A thin plastic door on the tail of a sweeping machine hangs from two hinges at its top edge and is pushed open and drawn shut by a 100 N gas spring near each side. This stiffener joins the left hinge to the left spring behind the door, 300 a year. From the middle of the hinge's two M6 screws, which are 36 mm apart across the door, the spring's M8 stud lies 207 mm lower and 18 mm inside the door's inner face; it points across the door and starts 30 mm outboard. The hinge's axis is 18 mm above the screws. The door's back is flat for 450 mm below the screws and from 38 mm inboard to 45 mm outboard of their middle.

The spring would tear a bare plastic skin, so hinge and stud need metal between them. The two fixings lie at right angles, the screws through the door and the stud across it. An angle section has a face for each.

The 60 mm leg lies flat on the door and takes both hinge screws. The 30 mm leg stands at its outboard edge, and an 8.2 mm hole takes the stud 18 mm from the skin.

The hinge turns freely, so the rib bends most at the stud. The worst pull is square to the door while its lower edge is caught, 670 mm below the hinge's axis: 100 N × 225 mm × 445 / 670 = 14.9 N m. Less the stud's hole, the 60 × 30 × 3 section has about 545 mm³ at its weaker edge, so it sees 27 MPa, little for 6061-T6.

The rib is 440 mm long, twice what it takes to reach the stud, because the bending runs on below the stud toward the caught edge and would otherwise fall on the bare skin there. It runs down nearly all of the flat and spreads the pull along the glue line. Angle is a stock section, so the part is only sawn and drilled.

The model, in build123d:

```python
"""Left rib. The origin is the angle's outboard corner on the door's inner face, level with the stud and 207 below the hinge's screws; x: inboard, y: away from the door, z: up."""

import math
from build123d import *

WALL = 3  # formed ABS, after thinning
TAIL = 402
DOOR_TOP = 885
DOOR_RIB = (60, 30, 3, 440)
DOOR_LINK = ((205, 520), (381, 660))  # two gas traction springs from the hopper push the door open as it tips, and draw it shut
UNDER = (Align.CENTER, Align.CENTER, Align.MAX)
CLEAR = {3: 3.4, 4: 4.5, 5: 5.5, 6: 6.6, 8: 9, 10: 11}  # clearance holes; a tapped hole is drawn at its thread's size


def sin(angle):
    return math.sin(math.radians(angle))


def tan(angle):
    return math.tan(math.radians(angle))


def outline(*corners):
    """A flat shape through corners (u, v), or (u, v, radius) where they are rounded."""
    points, turns = [Vector(*c[:2]) for c in corners], []
    for k, point in enumerate(points):
        back, on = (points[k - 1] - point).normalized(), (points[(k + 1) % len(points)] - point).normalized()
        half, radius = back.get_angle(on) / 2, corners[k][2] if len(corners[k]) > 2 else 0
        reach, bulge = radius / tan(half), radius / sin(half) - radius
        turns.append([point + back * reach, point + (back + on).normalized() * bulge, point + on * reach] if radius else [point])
    with BuildSketch() as sketch:
        with BuildLine():
            for k, turn in enumerate(turns):
                Line(turns[k - 1][-1], turn[0])
                if len(turn) > 1:
                    ThreePointArc(*turn)
        make_face()
    return sketch.sketch


def holes(diameter, points, plane=Plane.XY, depth=None):
    """Holes in the part being built, square to the plane: right through, or so deep below it."""
    with Locations(*[plane * Pos(*p) for p in points]):
        Cylinder(diameter / 2, depth or 4000, align=UNDER if depth else Align.CENTER, mode=Mode.SUBTRACT)


RIB_Z = DOOR_TOP - 5 - DOOR_RIB[3] / 2
end = 1

wide, deep, wall, length = DOOR_RIB
with BuildPart() as rib:
    extrude(outline((0, 0), (wide, 0), (wide, wall), (wall, wall), (wall, deep), (0, deep)), amount=length / 2, both=True)
    holes(CLEAR[6], [(wide / 2 + x, end * (length / 2 - 13)) for x in (-18, 18)], Plane.XZ)
    holes(8.2, [(TAIL - WALL - DOOR_LINK[1][0], end * (DOOR_LINK[1][1] - RIB_Z))], Plane.YZ)

result = rib.part
```
